A two-wheeled test rover leans on a third foot that trails behind it through dry, loose soil. That foot is your part. It must slide without digging in when the rover drives forward, and have nothing that dust can jam.

It bolts under the rover's flat floor with four M3 screws: two rows 14 mm apart, 18 mm between the screws of a row. Take the front row at the floor's underside as datum. The body stands nose up, so the ground is 103 mm below the datum and rises toward the rear at 8° to the floor. The foot may reach 230 mm behind the datum.

Take 2.5 N upward at the rear end as the load in driving, with drag of similar size. A soft foot would change the body's angle, so stiffness matters. Two a year.

With no pivot allowed to meet the dust, I make a fixed ski in one piece. It is filament-printed in PETG on its edge, so the layers follow the curve and bending doesn't pull them apart.

A flange of 58 × 30 × 4 mm takes the four screws. From it a strip 30 mm wide and 3.5 mm thick slopes down at 40°, turns through a heel of 60 mm radius and ends in a sole about 45 mm long. The sole is set at 8° to the floor, so it lies flat on the ground. The round heel meets the soil first and rides up.

Lift at 168 mm behind the root and drag 71 mm below it, 2.5 N each, give 600 N·mm, or 10 MPa in the bare strip's 61 mm³.

For stiffness, a rib 3.5 mm wide and 2.2 mm high along the middle raises the second moment from 107 to about 169 mm⁴. Toward the root, where bending is greatest, the rib deepens into a brace.

CAD program (CadQuery, mm):

```python
"""Skid. Ribbed ski whose sole lies flat on the ground. The flange's top is z = 0, the root x = 0, 34 mm behind the front row of screws; x runs to the rear. SKID_SCREWS and the sizes ending in _X count x from the body's front wall instead."""

import math
import cadquery as cq

M3_CLEAR = 3.4
WALL = 2
AXLE_X, AXLE_Z = -1, -49
PITCH = 8  # the body stands nose up
DRUM_D = 100
LUG_H = 10
LUG_T = 1.5
LUG_LEAD = 10.5
AXLE_HEIGHT = (DRUM_D / 2 + LUG_H) * math.cos(math.radians(LUG_LEAD)) + LUG_T / 2 * math.sin(math.radians(LUG_LEAD))
SKID_W, SKID_T, SKID_ANGLE, SKID_HEEL_R = 30, 3.5, 40, 60
SKID_ROOT_X, SKID_TIP_X = 86, 254
RIB_W, RIB_H = 3.5, 2.2
SKID_FLANGE_FRONT, SKID_FLANGE_REAR, SKID_FLANGE_T = 40, 18, 4  # from the root
BRACE_L = 95  # the rib deepens toward the root
SKID_SCREWS = [(x, y) for x in (52, 66) for y in (-9, 9)]


def tan(degrees):
    return math.tan(math.radians(degrees))


def polar(length, degrees):
    return cq.Vector(length * math.cos(math.radians(degrees)), length * math.sin(math.radians(degrees)))


def skid_sole(lift):
    """Root, start, middle and end of the heel's arc, and tip of the skid's underside, or of the line that runs lift above it, from the root's place under the floor."""
    floor_z = AXLE_Z - AXLE_HEIGHT / math.cos(math.radians(PITCH)) + (SKID_ROOT_X - AXLE_X) * tan(PITCH) - WALL
    heel_x = (-SKID_FLANGE_T - floor_z) / (tan(SKID_ANGLE) + tan(PITCH))
    tip_x = SKID_TIP_X - SKID_ROOT_X
    root = cq.Vector(lift / math.sin(math.radians(SKID_ANGLE)), -SKID_FLANGE_T)
    middle = 90 - (SKID_ANGLE - PITCH) / 2
    center = cq.Vector(heel_x, floor_z + heel_x * tan(PITCH)) + polar(SKID_HEEL_R / math.cos(math.radians(SKID_ANGLE + PITCH) / 2), middle)
    heel = [center - polar(SKID_HEEL_R - lift, angle) for angle in (90 - SKID_ANGLE, middle, 90 + PITCH)]
    tip = cq.Vector(tip_x, floor_z + tip_x * tan(PITCH)) + polar(lift, 90 + PITCH)
    return root, *heel, tip


def skid_band(low, high, width):
    root, start, middle, end, tip = skid_sole(low)
    top_root, top_start, top_middle, top_end, top_tip = skid_sole(high)
    return (
        cq.Workplane("XZ")
        .moveTo(root.x, root.y)
        .lineTo(start.x, start.y)
        .threePointArc(middle, end)
        .lineTo(tip.x, tip.y)
        .lineTo(top_tip.x, top_tip.y)
        .lineTo(top_end.x, top_end.y)
        .threePointArc(top_middle, top_start)
        .lineTo(top_root.x, top_root.y)
        .close()
        .extrude(width / 2, both=True)
    )


strip, rib = skid_band(0, SKID_T, SKID_W), skid_band(SKID_T / 2, SKID_T + RIB_H, RIB_W)
rib_root = skid_sole(SKID_T + RIB_H)[0]
brace_end = rib_root + polar(BRACE_L, -SKID_ANGLE)
brace = (
    cq.Workplane("XZ")
    .polyline([(rib_root.x, rib_root.y), (brace_end.x, brace_end.y), (SKID_FLANGE_REAR, -SKID_FLANGE_T)])
    .close()
    .extrude(RIB_W / 2, both=True)
)

skid = (
    cq.Workplane("XY")
    .box(SKID_FLANGE_FRONT + SKID_FLANGE_REAR, SKID_W, SKID_FLANGE_T, centered=(False, True, False))
    .translate((-SKID_FLANGE_FRONT, 0, -SKID_FLANGE_T))
    .union(strip)
    .union(rib.union(brace))
    .pushPoints([(x - SKID_ROOT_X, y) for x, y in SKID_SCREWS])
    .hole(M3_CLEAR, SKID_FLANGE_T)
)

result = skid
```
